Props the side plate of a slewing boom column against sideways forces. Positions: x sideways and y forward from the slewing axis, z up from the turntable.

- Side plate: outer face at x = 240, 20 thick, 603 long, welded to the turntable along its foot.
- Inside the column a 20 cross wall meets this plate at y = 150 to 170, up to z = 460.
- The boom's pin passes through the plate at y = 80, z = 610, and its keeper needs free space round it.
- A bolted cover on the plate ends at y = 115.
- Keep at least 20 from the edge of an M20 thread at x = 417, y = 135.
- Side force at the pin: 5 kN, either way.
- Outdoors; stones and water collect on the turntable. 80 a year.

The side force makes 5 kN × 0.61 m = 3 kN m at the plate's foot. Alone, the 20 plate would carry it at 76 MPa and flex, since it bends across its thin way. A rib gives it a wide foot.

I cut it from 20 mm S355 and set it in line with the inner cross wall, so that the load runs straight through. It is 144 wide at the bottom, which keeps 25 from the bolt thread, and 475 high, ending below the pin. Above 275 it tapers to 50, as the moment falls toward the pin.

The inner bottom corner is cut away, 55 × 78. The side plate's foot weld runs through unbroken there, and water and grit can pass. The remaining foot works about 110 from the plate: 28 kN on 89 × 20, or 16 MPa.

The part in CadQuery (millimetres):

```python
"""Side rib, drawn flat: X runs out from the side plate's outer face, Y up from the turntable, Z through the thickness."""

import cadquery as cq

CHEEK_T = 20
RIB_W = 144
RIB_H = 475
RIB_KNEE = 275
RIB_CREST = 50
RIB_COPE = (55, 78)


def corner(x, y):
    """Selects the upright edge at corner (x, y)."""
    return cq.selectors.NearestToPointSelector((x, y, CHEEK_T / 2))


wide, high = RIB_COPE
rib = (
    cq.Workplane("XY")
    .polyline([(wide, 0), (RIB_W, 0), (RIB_W, RIB_KNEE), (RIB_CREST, RIB_H), (0, RIB_H), (0, high), (wide, high)])
    .close()
    .extrude(CHEEK_T)
    .edges("|Z").edges(corner(RIB_W, RIB_KNEE)).fillet(40)
    .edges("|Z").edges(corner(RIB_CREST, RIB_H)).fillet(20)
    .edges("|Z").edges(corner(wide, high)).fillet(22)
)

result = rib
```
